- Job: joins a robot's round base to its two rear plates and shelters the plugs, wiring and batteries behind them.
- Datum: middle of the base's flat pad; x rearward, y sideways, z up. The floor is at z −113.5.
- Base pad: 185 mm wide at the top, four M8 threads at y ±76, z ±65. Its cable opening is 124 wide and 84 high, centred at z −27.5. An earth screw at y 20, z 26.5 must stay in reach from the rear.
- Rear plates: together 216 × 180 mm, meeting at y −16. M5 screws at z ±80 and y 98, −10, −22, −98. Two 5 mm pins at y −22, z ±55 carry one plate while it is loose.
- Wiring hangs up to 65 mm forward of the plates.
- Rear face at most 95 mm from the pad.
- Coolant splash, kept out by a 1 mm rubber gasket on each end face; cables are pulled by hand.
- 600 a year.

The box is a hollow with a thick front wall and a bar across its mouth, so I sand cast it in iron and mill the two end faces, 82 mm apart. That leaves room for 65 mm of wiring.

It widens from the pad to 220 mm to hold the plates. The side walls are 7 mm, thinning to just under 6 at the mouth through draft. The front wall is 10 mm, spot-faced to 8 under the M8 heads, which are driven through the open rear. Just above and below the window, a strip 92 wide and 10 high is recessed from the front and leaves 5 mm.

The plates need screws along their joint, so a bar 22 mm wide and 14 deep crosses the mouth there. It takes one column of M5 threads for each plate, and the two pins. The other threads sit in the corners, where the cavity is cut off by 20 mm to leave metal.

All eight M5 threads are 8 mm deep. In the bar that leaves 2.3 mm between the ends of the drilled holes and its cast back. Threads 10 mm deep would leave only 0.3 mm there, so some holes would break through and let coolant in past the screws.

The front window is 108 mm high, taller than the base's opening, so that the earth screw can be reached through it.

CAD program (FreeCAD, mm):

```python
"""Connector box. The origin is on the floor, in the axis of the round base: the brief's datum lies at x 208, z 113.5."""

import math
import FreeCAD as App
import Part
from FreeCAD import Vector

X = Vector(1, 0, 0)
STOCK = 3
PRESS = 0.02
PITCH = {3: 0.5, 4: 0.7, 5: 0.8, 6: 1, 8: 1.25, 10: 1.5, 12: 1.75, 14: 2, 25: 1.5}  # M25: a fine thread, not used here
CLEARANCE = {3: 3.4, 4: 4.5, 5: 5.5, 6: 6.6, 8: 9, 10: 11, 12: 13.5, 14: 15.5, 16: 18}


def corners(at, across, along):
    return [Vector(*at) + Vector(0, u * across / 2, v * along / 2) for u, v in ((1, 1), (-1, 1), (-1, -1), (1, -1))]


def tapped(spots, m, depth):
    core = tap_drill(m) / 2
    deep = depth + 3 * PITCH[m]
    tools = []
    for p in spots:
        thread = Part.makeCylinder(m / 2, depth, p, -X)
        below = Part.makeCylinder(core, deep - depth, p - X * depth, -X)
        tools.append(thread.multiFuse([below, drill_point(p - X * deep, core)]))
    return tools


def clear(spots, m, depth, sink):
    tools = []
    for p in spots:
        hole = Part.makeCylinder(CLEARANCE[m] / 2, depth, p, -X)
        tools.append(hole.fuse(Part.makeCylinder(sink[0] / 2, sink[1], p, -X)))
    return tools


def pressed(spots, d, depth):
    return [Part.makeCylinder(d / 2, depth, p, -X).fuse(drill_point(p - X * depth, d / 2)) for p in spots]


def tap_drill(m):
    return round(m - PITCH[m] + 0.01, 1)


def drill_point(at, r):
    return Part.makeCone(r, 0, r * math.tan(math.radians(31)), at, -X)


BOX_FROM, BOX_WIDEST, BOX_TO, BOX_NECK, BOX_WIDE, BOX_HIGH, BOX_Z = 208, 223, 290, 192, 220, 183, 113.5
BOX_WALL = 6
BOX_FRONT = 8
BAR_Y, BAR_WIDE, BAR_DEEP = -16, 22, 14  # between the battery lid and the connector panel
BOX_WINDOW = (124, 108)
BOX_WINDOW_Z = 98
BOX_SCREWS = (152, 130)
BOX_HOLES = clear(corners((BOX_FROM + BOX_FRONT + 2, 0, BOX_Z), *BOX_SCREWS), 8, BOX_FRONT + 2, (16, 2))
BOX_TAPS = tapped([Vector(BOX_TO, y, BOX_Z + z) for y in (98, BAR_Y + 6, BAR_Y - 6, -98) for z in (80, -80)], 5, 8)  # no deeper: the drill must not come through the bar's back
LID_PIN = (5, 24, 8)  # the battery lid hangs on two pins when its screws are out: diameter, length, depth
BOX_PINS = pressed([Vector(BOX_TO, BAR_Y - 6, BOX_Z + z) for z in (55, -55)], LID_PIN[0] - PRESS / 2, LID_PIN[2] + 2)


def outline(x, wide, high, bevel, mid_z=BOX_Z):
    """The eight points of a bevelled rectangle across the X axis."""
    y, z, c = wide / 2, high / 2, bevel
    points = [(y, z - c), (y - c, z), (c - y, z), (-y, z - c), (-y, c - z), (c - y, -z), (y - c, -z), (y, c - z)]
    return [Vector(x, u, mid_z + v) for u, v in points]


def oblong(x, wide, high, radius, mid_z=BOX_Z):
    """A rectangle with round corners across the X axis."""
    points = outline(x, wide, high, radius, mid_z)
    bulge = radius * (math.sqrt(0.5) - 0.5)
    edges = []
    for i, (u, v) in enumerate(((1, 1), (-1, 1), (-1, -1), (1, -1))):
        a, b, c = points[2 * i], points[2 * i + 1], points[(2 * i + 2) % 8]
        middle = (a + b) * 0.5 + Vector(0, u * bulge, v * bulge)
        edges.append(Part.Arc(a, middle, b).toShape())
        edges.append(Part.LineSegment(b, c).toShape())
    return Part.Wire(edges)


def block(xs, ys, zs, radius):
    box = Part.makeBox(xs[1] - xs[0], ys[1] - ys[0], zs[1] - zs[0], Vector(xs[0], ys[0], zs[0]))
    upright = [e for e in box.Edges if abs(e.BoundBox.ZLength - (zs[1] - zs[0])) < 0.01]
    return box.makeFillet(radius, upright)


def box_body():
    end = BOX_TO + STOCK
    draft = (end - BOX_WIDEST) * math.tan(math.radians(1.05))
    return Part.makeLoft([
        oblong(BOX_FROM - STOCK, BOX_NECK - 8, BOX_HIGH - 1, 4),
        oblong(BOX_WIDEST, BOX_WIDE, BOX_HIGH, 4),
        oblong(end, BOX_WIDE - 2 * draft, BOX_HIGH - 2 * draft, 4 - draft),
    ], True, True)


def box_room():
    wide, high = BOX_WIDE - 2 * BOX_WALL - 2, BOX_HIGH - 2 * BOX_WALL - 2
    front = outline(BOX_FROM + BOX_FRONT + 2, wide - 14, high, 20)
    bend = outline(BOX_WIDEST + 4, wide, high, 20)
    back = outline(BOX_TO + STOCK, wide, high, 20)
    sides = [front, back]
    for i in range(8):
        j = (i + 1) % 8
        if i in (1, 5):  # ceiling and floor run flat from front to back
            sides.append([front[i], bend[i], back[i], back[j], bend[j], front[j]])
        else:
            sides.append([front[i], bend[i], bend[j], front[j]])
            sides.append([bend[i], back[i], back[j], bend[j]])
    room = Part.Solid(Part.Shell([Part.Face(Part.makePolygon(s + [s[0]])) for s in sides]))

    window = Part.Face(oblong(BOX_FROM - STOCK, *BOX_WINDOW, 14, BOX_WINDOW_Z)).extrude(X * (BOX_FRONT + STOCK + 4))
    recess = Part.Face(oblong(BOX_FROM - STOCK, BOX_WINDOW[0] - 32, BOX_WINDOW[1] + 20, 6, BOX_WINDOW_Z)).extrude(X * (STOCK + 5))
    bar = block((BOX_TO - BAR_DEEP, BOX_TO + STOCK + 4), (BAR_Y - BAR_WIDE / 2, BAR_Y + BAR_WIDE / 2), (0, 2 * BOX_Z), 3)
    return room.fuse(window).fuse(recess).removeSplitter().cut(bar)


part = box_body().cut(box_room())
part = part.common(Part.makeBox(BOX_TO - BOX_FROM, 2 * BOX_WIDE, 2 * BOX_Z, Vector(BOX_FROM, -BOX_WIDE, 0)))
for tool in BOX_HOLES + BOX_TAPS + BOX_PINS:
    part = part.cut(tool)

result = part.removeSplitter()
Part.show(result)
```
